In a robot's forearm a tube shaft drives the wrist. Its front bearing must stay with the forearm when the wrist is slid off, so it needs a housing of its own that reaches into the wrist.

Distances are forward from the joint between forearm and wrist.

- Forearm: bore 74 mm, 4 mm deep behind the joint, with four M4 threads on a 63 mm circle.
- Wrist: recess 74 mm, 10.5 mm deep, then a cast room 60 mm wide that narrows from 35 mm on, and from 47 to 94 mm a machined bore of 54 mm. The wrist is centred on the forearm by this part.
- Bearing 25 by 47 by 12 mm, from 75 to 87 mm; it holds the shaft both ways, with 80 N of thrust toward the forearm.
- Shaft seal 28 by 40 by 7 mm, from 67 to 74 mm. The shaft behind it is 30 mm.
- Grease in the wrist may not pass back outside the housing either.
- 300 a year.

Forearm, wrist and bearing must share one axis, so I turn the pilot and the seats of bearing and seal in one chucking. Loads are light and the part hangs far out on the arm; 6061-T6 bar is strong enough and saves weight.

The flange is 9 mm thick and 74 mm across. It sits 4 mm deep in the forearm and stands 5 mm out into the wrist's recess, so one diameter centres both. Four M4 hold it to the forearm alone.

The long nose is 53.8 mm, 0.2 mm under the wrist's bore, and never fights the flange for the centring. An O-ring in its groove closes that gap to the grease.

Thrust pushes the bearing against a shoulder at 75 mm; a circlip groove holds it the other way. The wall over the bearing is 3.4 mm. Behind the seal the bore narrows to 34 mm, still 2 mm clear of the shaft.

CAD program (build123d, mm):

```python
"""Bearing sleeve. z runs backward, from the wrist toward the forearm, and their joint lies at z = 135."""

import functools
import math
from collections import namedtuple
from build123d import *

FOREARM_RISE, FOREARM_LENGTH = 140, 790
BASE = Location()
WRIST_X = -FOREARM_LENGTH
PLAY = 0.04  # off a spigot, on its diameter
TIGHT = 0.01  # on a bearing's pressed seat
LEAD = 0.5  # lead-in chamfer
DRILL_POINT = 140
CLEARANCE = {3: 3.4, 4: 4.5, 5: 5.5, 6: 6.6, 8: 9, 10: 11, 12: 13.5, 20: 22}
COUNTERBORE = {4: 8, 5: 9.5, 6: 11, 8: 14, 10: 18, 12: 20}
WAYS = {"+X": (1, 0, 0), "-X": (-1, 0, 0), "+Y": (0, 1, 0), "-Y": (0, -1, 0), "+Z": (0, 0, 1), "-Z": (0, 0, -1)}
Bolts = namedtuple("Bolts", "size length grip seats")  # seats lie on the joint face, with z toward the head
Drilling = namedtuple("Drilling", "mouth d depth thread tapped blind point reamed", defaults=(0, 0, False, DRILL_POINT, False))  # mouth: z points out of the hole


def facing(way, x=0, y=0, z=0):
    """A place whose z points that way."""
    return Plane(origin=(x, y, z), x_dir=(0, 1, 0) if "X" in way else (1, 0, 0), z_dir=WAYS[way]).location


def polar(r, angle):
    return r * math.cos(math.radians(angle)), r * math.sin(math.radians(angle))


def ring(place, circle, count, start=0):
    return [place * Pos(*polar(circle / 2, start + 360 * k / count)) for k in range(count)]


def cleared(bolts, own=BASE, sunk=0, under=0):
    """Their clearance holes, with counterbores sunk so deep; under: the part of the grip that other pieces take."""
    mouths = [own.inverse() * seat * Pos(0, 0, bolts.grip + sunk) for seat in bolts.seats]
    holes = [Drilling(mouth, CLEARANCE[bolts.size], bolts.grip + sunk - under) for mouth in mouths]
    return holes + [Drilling(mouth, COUNTERBORE[bolts.size], sunk) for mouth in mouths if sunk]


@functools.cache
def hole_shape(d, depth, thread, thread_depth, blind, point):
    tip = d / 2 / math.tan(math.radians(point / 2)) if blind else 0
    wide = (thread or d) / 2
    step = [(wide, -thread_depth), (d / 2, -thread_depth), (d / 2, -depth)] if thread and blind else [(wide, -depth)]
    outline = Wire.make_polygon([(r, 0, z) for r, z in [(0, 0), (wide, 0), *step, (0, -depth - tip)]])
    return Solid.revolve(Face(outline), 360, Axis.Z)


def drill(holes):
    """Cuts these holes in the part being built."""
    for size in sorted({h.d for h in holes}):
        add([hole_shape(*h[1:7]).moved(h.mouth) for h in holes if h.d == size], mode=Mode.SUBTRACT)


def turned(profile, place=BASE, mode=Mode.ADD):
    """Revolves an outline of (radius, height) about the z of that place."""
    plane = Plane(place * Rot(90, 0, 0))
    with BuildSketch(plane) as section:
        with BuildLine():
            Polyline(*profile, close=True)
        make_face()
    revolve(section.sketch, axis=Axis(place.position, Plane(place).z_dir), mode=mode)


def bore(place, d, depth, lead=LEAD, above=0):
    """A machined bore with its lead-in, sunk from that place; above: how far it clears what stands over its mouth."""
    top = [(d / 2 + lead, above), (0, above)] if above else [(0, 0)]
    turned([(0, -depth), (d / 2, -depth), *([(d / 2, -lead)] if lead else []), (d / 2 + lead, 0), *top], place, Mode.SUBTRACT)


CORD_GROOVE = 1.6
CORD_WIDTH = 2.8
KEYS = {12: (4, 4, 2.5), 14: (5, 5, 3), 19: (6, 6, 3.5), 22: (6, 6, 3.5), 25: (8, 5, 3.1)}
BEARINGS = {"6001": (12, 28, 8), "6005": (25, 47, 12), "6811": (55, 72, 9), "6812": (60, 78, 10), "6901": (12, 24, 6), "71916": (80, 110, 16)}
CIRCLIP, CIRCLIP_WIDTH = (49.5, 42, 1.75), 1.85  # DIN 472 for a 47 bore: groove, inside and thickness
Mitre = namedtuple("Mitre", "teeth face bore hub front back step")  # z runs from the apex toward the hub


def key_place(key):
    return Pos(key.shaft / 2 - KEYS[key.shaft][2], 0, key.middle)


def cut_keyseat(key):
    with BuildSketch(Plane(key_place(key) * facing("+X"))) as seat:
        SlotOverall(key.length, KEYS[key.shaft][0], rotation=90)
    extrude(seat.sketch, amount=key.shaft, mode=Mode.SUBTRACT)


def make_turned(outside, inside=(), holes=(), keys=()):
    """A turned piece: its outside and its bore, both from the low end to the high one."""
    with BuildPart() as part:
        turned([*outside, *(inside[::-1] or [(0, outside[-1][1]), (0, outside[0][1])])])
        for key in keys:
            cut_keyseat(key)
        drill(holes)
    return part.part


@functools.cache
def make_ring(inside, outside, height):
    with BuildPart() as part:
        turned([(inside / 2, 0), (outside / 2, 0), (outside / 2, height), (inside / 2, height)])
    return part.part


SPIGOT = 4
TUBE_SEAL = (28, 40, 7)
SHAFT_WAY_D = 34
COLLAR_X = 135
COLLAR_PILOT = 74
SLEEVE_FLANGE = 9  # the bearing sleeve's flange is the pilot between forearm and wrist carrier
COLLAR_PLACE = facing("+X", WRIST_X + COLLAR_X, 0, FOREARM_RISE)
SLEEVE_SCREWS = Bolts(4, 16, SLEEVE_FLANGE, ring(COLLAR_PLACE * Pos(0, 0, SPIGOT) * Rot(180, 0, 0), 63, 4, 45))
DRIVING_MITRE = Mitre(32, 8, 25, 38, 29, 45, 31)
MITRE_SHIM = (25.1, 31, 3)
FRONT_BEARING_Z = DRIVING_MITRE.back + MITRE_SHIM[2]
FRONT_SEAL_Z = FRONT_BEARING_Z + BEARINGS["6005"][2] + 1
SLEEVE_D, SLEEVE_PLAY, SLEEVE_FRONT, SLEEVE_BACK, SLEEVE_GROOVE_Z = 54, 0.2, 43, COLLAR_X + SPIGOT, 70
SHAFTS = facing("+X", WRIST_X, 0, FOREARM_RISE)


def sleeve_profile():
    """The bearing sleeve's outside and bore, without their grooves."""
    r, pilot, seat, seal = (SLEEVE_D - SLEEVE_PLAY) / 2, (COLLAR_PILOT - PLAY) / 2, (BEARINGS["6005"][1] - TIGHT) / 2, TUBE_SEAL[1] / 2
    flange, shoulder, floor = SLEEVE_BACK - SLEEVE_FLANGE, FRONT_SEAL_Z - 1, FRONT_SEAL_Z + TUBE_SEAL[2]
    return ([(r - 1, SLEEVE_FRONT), (r, SLEEVE_FRONT + 1), (r, flange), (pilot - LEAD, flange), (pilot, flange + LEAD), (pilot, SLEEVE_BACK - LEAD), (pilot - LEAD, SLEEVE_BACK)],
            [(seat + LEAD, SLEEVE_FRONT), (seat, SLEEVE_FRONT + LEAD), (seat, shoulder), (seal + LEAD, shoulder), (seal, shoulder + LEAD), (seal, floor), (SHAFT_WAY_D / 2, floor), (SHAFT_WAY_D / 2, SLEEVE_BACK)])


SLEEVE_HOLES = cleared(SLEEVE_SCREWS, SHAFTS)

with BuildPart() as part:
    add(make_turned(*sleeve_profile(), SLEEVE_HOLES))
    add(Pos(0, 0, SLEEVE_GROOVE_Z) * make_ring(SLEEVE_D - 2 * CORD_GROOVE, SLEEVE_D, CORD_WIDTH), mode=Mode.SUBTRACT)
    bore(Pos(0, 0, FRONT_BEARING_Z), CIRCLIP[0], CIRCLIP_WIDTH, 0)

result = part.part
```
